Under the robot's laser scanner we need a closed chin that also holds a small sensor watching the road behind. Outdoors; 100 a year.

Datum: the lower rim of the scanner's hood, and the centre of its round front. This front faces the robot's tail; forward and back are the hood's.

- The hood is a half circle of 72.7 mm outside radius with straight sides running 60 mm back, wall 3 mm.
- The tower's front ends 48.5 mm below the rim. Tower legs stand 73 mm to either side.
- The scanner reaches 14 mm below the rim, 100 mm wide. Hood and chin slide off it forward.
- The scanner's bracket, a plate across the tower 60 mm back, closes the hood's rear, and the chin's down to 40 mm below the rim.
- The sensor, 16 mm in diameter, looks down and forward, 30° from the vertical. It sits in a flat smoked window 2 mm thick, bonded in flush.
- Three leads of 3 to 5 mm come up from below, 39 mm back on the centre line. Their plugs are 15 mm across.

No load but handling.

The sensor's 30° sets the shape. The floor is flat to 9 mm ahead of the datum centre, then rises at 30° to the round front, so the window lies square to the sensor's view.

The sloping wall is 4.5 mm thick, the others 3 mm. The extra thickness takes a 2 mm recess for the window and still leaves a 2.5 mm ledge, about 5 mm wide, to bond it on. The window is 45 mm long up the slope and about 110 mm wide.

Top and rear stay open, since the scanner dips into the chin and has to slide out. Between the bracket and the floor, whose upper face is 45 mm below the rim, a 5 mm slit remains; it opens only into the tower, as the hole for the leads does. A lip 1.8 mm thick stands 4 mm up into the hood with 0.2 mm of play, and locates the chin while it is bonded on.

The floor has a 24 mm hole for the leads: a 15 mm plug passes beside a 5 mm lead already in place.

Sintered PA12, painted, gives the recess, lip and slope without a tool.

The model, in OpenSCAD:

```openscad
// Scanner chin. The brief's datum lies at (455, 0, 712); x runs forward, toward the round front, and z up.

$fn = 240;
eps = 0.01;

TOWER_HALF = 73;
HOOD_X = 395;
HOOD_CENTRE = 455;
HOOD_WALL = 3;
CHIN_Z = 664;
HOOD_Z = 712;
CHIN_X = 464;
CHIN_SLOPE = 30;
TOWER_WAY = [416, 0];

// The sloping face of the chin; z points out of it, x up along it.
module on_chin_face() {
    translate([CHIN_X, 0, CHIN_Z])
        rotate([180, -CHIN_SLOPE, 0])
            children();
}

// The hood seen from above, t inside its skin.
module hood_plan(t = 0, back = HOOD_X) {
    half = TOWER_HALF - 0.3 - t;
    steps = $fn / 2;
    polygon(concat(
        [for (i = [0:steps])
            let (a = -90 + 180 * i / steps)
            [HOOD_CENTRE + half * cos(a), half * sin(a)]],
        [[back, half], [back, -half]]
    ));
}

// A lip that locates the chin in the hood.
module hood_lip(z0, z1, root) {
    difference() {
        union() {
            translate([0, 0, z0])
                linear_extrude(z1 - z0)
                    hood_plan(HOOD_WALL + 0.2, HOOD_X + 1);
            translate([0, 0, root])
                linear_extrude(2)
                    hood_plan(1, HOOD_X + 1);
        }
        translate([0, 0, z0 - eps])
            linear_extrude(z1 - z0 + 2 * eps)
                hood_plan(HOOD_WALL + 2);
    }
}

module chin_window(margin = 0) {
    r = 6 + max(margin, 0);
    offset(r = r) offset(delta = -r)
        intersection() {
            translate([-16, 0])
                scale([(83 + margin) / (66 + margin), 1])
                    circle(66 + margin);
            translate([22 - margin, -80])
                square([80, 160]);
        }
}

// The body, t inside its skin; over extends it past the open back and top.
module chin_body(t, over = 0) {
    difference() {
        translate([0, 0, CHIN_Z + t])
            linear_extrude(HOOD_Z - CHIN_Z - t + over)
                hood_plan(t, HOOD_X - over);
        on_chin_face()
            translate([-50, -100, -t * 1.5])
                cube([200, 200, 100]);
    }
}

difference() {
    union() {
        difference() {
            chin_body(0);
            chin_body(HOOD_WALL, eps);
        }
        hood_lip(HOOD_Z - 2, HOOD_Z + 4, HOOD_Z - 2);
    }
    on_chin_face() {
        translate([0, 0, -2])
            linear_extrude(2 + eps)
                chin_window(0.3);
        translate([0, 0, -5])
            linear_extrude(5 + eps)
                chin_window(-5);
    }
    translate([TOWER_WAY[0], TOWER_WAY[1], CHIN_Z - eps])
        cylinder(d = 24, h = HOOD_WALL + 2 * eps);
}
```
